Design the top plate of a sprung drive module, which hangs under a cart's frame. Datum: the steering axis; x toward the guides.

- Frame above: flat seat up to x = 210 and 2 mm clear beyond it, M10 threads at (±192, ±62) and (±130, -114), 12.1 mm holes at (-185, 105) and (185, -105) for 12 mm dowels that are pressed into this plate.
- Four springs below, 62 mm across, at (±140, ±68); they must not wander.
- Buffers with M10 studs at (±160, 0), 10 kN each; M10 shoulder screws at (-185, -105) and (185, 105).
- Two guide posts, tops 70 × 36 at (252, ±108), each with three M12 threads 21 apart along x. They need play to align.
- Free passage upward: cable loop 180 × 150 in the middle; 30 mm grease coupler at (-110, 0); mast with rails at x = 231 to 266, y = ±73; nipples at (252, ±81).
- Room: x = -245 to 292, y = ±145.
- 100 a year.

Nearly everything here is a hole at a given place, so a thick flat plate does the job: 25 mm S355, laser cut, then drilled, reamed, tapped and milled.

The thickness serves both faces. From below, spring pockets 64 mm wide and 8 deep keep the springs in place, each with a 44 mm hole through it. From above, the M12 heads sink 12.5 mm and keep 12.5 mm of steel under them, so the top stays flat against the frame. Their 13.5 mm holes let the posts align before tightening.

A 190 × 160 window passes the cable loop, and a 36 mm slot beside it admits the grease coupler. The guide end is forked: a notch 184 mm wide, starting at x = 224, clears mast, rails and nipples, and the two horns carry the posts. The dowel holes are reamed to 12 mm with a lead-in.

The model, in CadQuery:

```python
"""Upper plate."""

import cadquery as cq

GUIDE_X = 252
GUIDE_H = 45
MAST_W = 100
MAST_SHOULDER = 5
PILLAR_W = 70
PILLAR_T = 40
PILLAR_GROOVE = 4
PILLAR_SCREWS = (-21, 0, 21)
UPPER_END, UPPER_W, UPPER_T, UPPER_R, UPPER_WINDOW, UPPER_WAIST = -216, 264, 25, 18, (190, 160, 40), (200, 224)
MAST_WAY_X, MAST_WAY_W = 224, 184  # notch for mast, rails and nipples
MODULE_BOLTS = [(side * x, y) for x, y in ((192, 62), (192, -62), (130, -114)) for side in (-1, 1)]
DOWELS = [(-185, 105), (185, -105)]
DOWEL_D = 12
SPRING_SPAN = (280, 136)
SPRING_SEAT, SPRING_SINK, SPRING_DRAIN = 64, 8, 44  # the pocket over each spring, and the hole through it
BUFFERS = [(-160, 0), (160, 0)]
DROOP_SCREWS = [(-185, -105), (185, 105)]
GREASE_AT = (-110, 0)
COUPLER_WAY = 36
TRACK_Y = MAST_W / 2 - MAST_SHOULDER
PILLAR_BACK = PILLAR_T - PILLAR_GROOVE
HORN_X = GUIDE_X + PILLAR_W / 2
PILLAR_BOLTS = [(GUIDE_X + x, side * (TRACK_Y + GUIDE_H + PILLAR_BACK / 2)) for side in (1, -1) for x in PILLAR_SCREWS]
CLEAR = {3: 3.4, 4: 4.5, 5: 5.5, 6: 6.6, 8: 9, 10: 11, 12: 13.5}
SPOT = {4: 8, 5: 10, 6: 11, 8: 14, 10: 18, 12: 19}  # counterbores, half a millimetre deeper than the head
LEAD = 0.5  # lead-in chamfer


def forked(x0, x1, width, waist):
    """Corners of a plate with the notch for the mast in its +x end, and a waist of that length and width."""
    y, way = width / 2, MAST_WAY_W / 2
    waist_x, waist_y = waist[0] / 2, waist[1] / 2
    slope_x = waist_x + y - waist_y
    half = [
        (x0, y),
        (-slope_x, y),
        (-waist_x, waist_y),
        (waist_x, waist_y),
        (slope_x, y),
        (x1, y),
        (x1, way),
        (MAST_WAY_X, way),
    ]
    return half + [(px, -py) for px, py in reversed(half)]


# room for the cable loop
window = (
    cq.Workplane("XY")
    .rect(*UPPER_WINDOW[:2])
    .extrude(UPPER_T)
    .edges("|Z")
    .fillet(UPPER_WINDOW[2])
)

plate = (
    cq.Workplane("XY")
    .polyline(forked(UPPER_END, HORN_X, UPPER_W, UPPER_WAIST))
    .close()
    .extrude(UPPER_T)
    # mouth of the notch, its inner corners, then the outside of the plate
    .edges("|Z")
    .filter(lambda e: e.Center().x > HORN_X - 1 and abs(e.Center().y) < MAST_WAY_W / 2 + 1)
    .fillet(UPPER_R / 6)
    .edges("|Z")
    .filter(lambda e: abs(e.Center().x - MAST_WAY_X) < 1 and abs(e.Center().y) < MAST_WAY_W / 2 + 1)
    .fillet(10)
    .edges("|Z")
    .filter(lambda e: abs(e.Center().y) > UPPER_WAIST[1] / 2 - 1)
    .fillet(UPPER_R)
    .cut(window)
)

# and for the grease gun
plate = (
    plate.copyWorkplane(cq.Workplane("XY"))
    .pushPoints([(GREASE_AT[0] / 2, 0)])
    .slot2D(abs(GREASE_AT[0]) + COUPLER_WAY, COUPLER_WAY)
    .cutBlind(UPPER_T)
)

# spring pockets from below, open through the plate
plate = (
    plate.copyWorkplane(cq.Workplane("XY"))
    .rarray(*SPRING_SPAN, 2, 2)
    .circle(SPRING_DRAIN / 2)
    .cutBlind(UPPER_T)
    .copyWorkplane(cq.Workplane("XY"))
    .rarray(*SPRING_SPAN, 2, 2)
    .circle(SPRING_SEAT / 2)
    .cutBlind(SPRING_SINK)
)

# screws and dowels that go in along -z
top = cq.Workplane("XY", origin=(0, 0, UPPER_T))
result = (
    plate.copyWorkplane(top)
    .pushPoints(PILLAR_BOLTS)
    .cboreHole(CLEAR[12], SPOT[12], 12.5)
    .copyWorkplane(top)
    .pushPoints(DOWELS)
    .cskHole(DOWEL_D, DOWEL_D + 2 * LEAD, 90)
    .copyWorkplane(top)
    .pushPoints(MODULE_BOLTS)
    .hole(CLEAR[10])
    .copyWorkplane(top)
    .pushPoints(BUFFERS + DROOP_SCREWS)
    .hole(10)
)
```
